The operator's desk of a therapy machine hangs on the end of a swinging arm. One bracket has to join arm, desk and screen.

Datum: the arm's end face and its bottom edge.
- The end face is 34 mm wide and 42 mm high, with M8 threads on its middle line, 11 and 31 mm above the bottom edge.
- The desk's shell has a flat aluminium top, 340 mm wide, lying 70 mm below the datum. It reaches from 30 mm behind the end face to 260 mm in front.
- The screen's stand, an upright aluminium plate 130 mm wide and 6.35 mm thick, rises from the bracket 193 mm in front of the end face.
- Desk, screen and keyboard weigh about 7 kg. Someone may lean on the desk's front edge with 300 N.
- Therapists touch it and wipe it down. Yearly need: 60.

The arm ends 70 mm above the desk, so the bracket is a plain angle. One leg is screwed flat to the arm's face, and the other lies on the shell's top. Bending it from one plate avoids a welded corner where the moment is greatest.

Leaning gives 300 N × 260 mm = 78 N·m, and the desk's own weight adds about 9. The arm's face is only 34 mm wide and its screws stand on the middle line, so the plate's full 140 mm can't all help there. Spread at 45° from the upper screw's 13 mm head down to the arm's bottom edge, 31 mm lower, the pull reaches about 75 mm of width, or 788 mm³ at a thickness of 7.94 mm. That makes 110 MPa, against about 190 that 5052-H32 bears. Beside the welds it softens to about 65 MPa. There the leg works over its full width, 1,471 mm³, and even the whole 87 N·m makes 59 MPa, so it holds with little to spare. This alloy also bends without cracking, here round an inner radius of 12 mm, and welds to shell and stand.

The level leg ends 215 mm in front of the arm, which leaves about 19 mm beyond the stand for its weld. The two 9 mm holes take M8 screws. It is laser-cut, bent and tumbled, then welded to shell and stand and powder-coated together with them.

CAD program (build123d, mm):

```python
"""Console hanger. The angle from the arm's end that the shell hangs under and the screen stands on.

z counts up from the arm's bottom edge. The front is toward -y, and the arm's end face lies at y = -215.
"""

from math import radians, sin, tan
from build123d import *

T8 = 7.94
CLEAR = {3: 3.4, 4: 4.5, 5: 5.5, 6: 6.6, 8: 9, 10: 11, 12: 13.5, 16: 17.5}  # ISO 273 medium
CONSOLE_ARM_L = 215
CONSOLE_ARM_H = 42
CONSOLE_TOP = -70
ARM_BOLTS, HANGER_FRONT = (11, 31), -430
PX, NX, PY, NY, UP, DOWN = (Vector(v) for v in ((1, 0, 0), (-1, 0, 0), (0, 1, 0), (0, -1, 0), (0, 0, 1), (0, 0, -1)))
CUT = Mode.SUBTRACT


def outline(corners):
    """A face through corners (a, b) or (a, b, radius)."""
    points, ends, edges = [Vector(c[0], c[1]) for c in corners], [], []
    for k, here in enumerate(points):
        r = corners[k][2] if len(corners[k]) > 2 else 0
        back, on = (points[k - 1] - here).normalized(), (points[(k + 1) % len(points)] - here).normalized()
        half = radians(back.get_angle(on)) / 2
        ends.append((here + back * (r / tan(half)), here + on * (r / tan(half))))
        if r:
            edges.append(Edge.make_three_point_arc(ends[k][0], here + (back + on).normalized() * (r / sin(half) - r), ends[k][1]))
    edges += [Edge.make_line(ends[k - 1][1], ends[k][0]) for k in range(len(ends)) if (ends[k - 1][1] - ends[k][0]).length > 1e-5]
    return Face(Wire.combine(edges, 1e-4)[0])


def disc(d, at=(0, 0)):
    return Face(Wire.make_circle(d / 2, Plane((*at, 0))))


def strip(path, t, r=0):
    """The section of a bent sheet about its middle line; r, or a corner's third number, is the inner radius."""
    points, sides = [Vector(p[0], p[1]) for p in path], {1: [], -1: []}
    ways = [(b - a).normalized() for a, b in zip(points, points[1:])]
    for k, here in enumerate(points):
        before, after = ways[max(k - 1, 0)], ways[min(k, len(ways) - 1)]
        mitre, turn = UP.cross(before + after) / (1 + before.dot(after)), before.cross(after).Z
        inner = path[k][2] if len(path[k]) > 2 else r
        for s in sides:
            corner = here + mitre * (s * t / 2)
            sides[s].append((corner.X, corner.Y, 0 if abs(turn) < 1e-9 else inner + t * (s * turn < 0)))
    return outline(sides[-1] + sides[1][::-1])


def slab(sketch, axis, a, b, mode=Mode.ADD, place=Location()):
    """Extrudes a sketch, or several, from a to b along an axis. It is drawn in (y, z) for "X", (x, z) for "Y", (x, y) for "Z"."""
    low, high = sorted((a, b))
    plane = Plane(place * {"X": Plane.YZ.offset(low), "Y": Plane.XZ.offset(-high), "Z": Plane.XY.offset(low)}[axis].location)
    extrude([plane * face for face in (sketch if isinstance(sketch, list) else [sketch])], high - low, dir=plane.z_dir, mode=mode)


def holes(d, places, axis, a, b, place=Location()):
    slab([disc(d, at) for at in places], axis, a, b, CUT, place)


back, foot = -CONSOLE_ARM_L - T8 / 2, CONSOLE_TOP + T8 / 2
with BuildPart() as angle:
    slab(strip([(back, CONSOLE_ARM_H + 6), (back, foot), (HANGER_FRONT, foot)], T8, 12), "X", -70, 70)
    holes(CLEAR[8], [(0, z) for z in ARM_BOLTS], "Y", back - T8, back + T8)

result = angle.part
```
